A lift's guide channel is slid sideways into a welded cabinet until it meets two stops, one near its foot and one near its top, and is then bolted. Please design the stop.

It sits in the corner between the cabinet's inner wall and an upright rib at right angles to it; wall and rib are joined by a weld seam. The channel's leg must come to rest 33 mm from the wall. That leg is parallel to the wall. Its flat part begins 10 to 16 mm from the rib, depending on shims, and runs on past 30. The moving carriage passes 40 mm from the rib. In service a guide roller can press the channel toward the wall with up to 800 N. 1200 a year.

All that is fixed is the 33 mm between wall and channel, so a small flat plate standing edge-on does the job. I cut it by laser from 3 mm S235, the cheapest way to 1200 identical pieces, and weld it to the rib with its back edge against the wall. The push then goes through the plate into the wall and does not hang on the weld.

It reaches 25 mm out from the rib. With the thickest shims the leg's flat begins at 16, so at least 9 mm of edge still bears: 800 N over 9 x 3 mm is 30 MPa. The carriage stays 15 mm away.

The corner that goes into the angle between wall and rib is cut off by 6 mm to clear the seam there. Without that the plate would ride on the weld bead and set the channel too far out.

The model, in CadQuery:

```python
"""Guide stop. Welded to a bulkhead, with its back against the inner wall. A guide channel is pushed in until it meets it."""

import cadquery as cq

SKIN_T = 3
GUIDE_T = 5
BAY = 425  # inner wall, from the middle
MAST_Y = 490  # the plane of guides, rollers and actuators
ROLLER_D = 47
ROLLER_PLAY = 0.5
GUIDE_IN = ROLLER_D + 2 * ROLLER_PLAY
GUIDE_STOP_W = 25

deep = MAST_Y - GUIDE_IN / 2 - GUIDE_T - BAY - SKIN_T
stop = (
    cq.Workplane("XY")
    .rect(GUIDE_STOP_W, deep, centered=False)
    .extrude(SKIN_T / 2, both=True)
    .edges("|Z and <X and <Y")
    .chamfer(6)  # clears the bulkhead's seam
)

result = stop
```
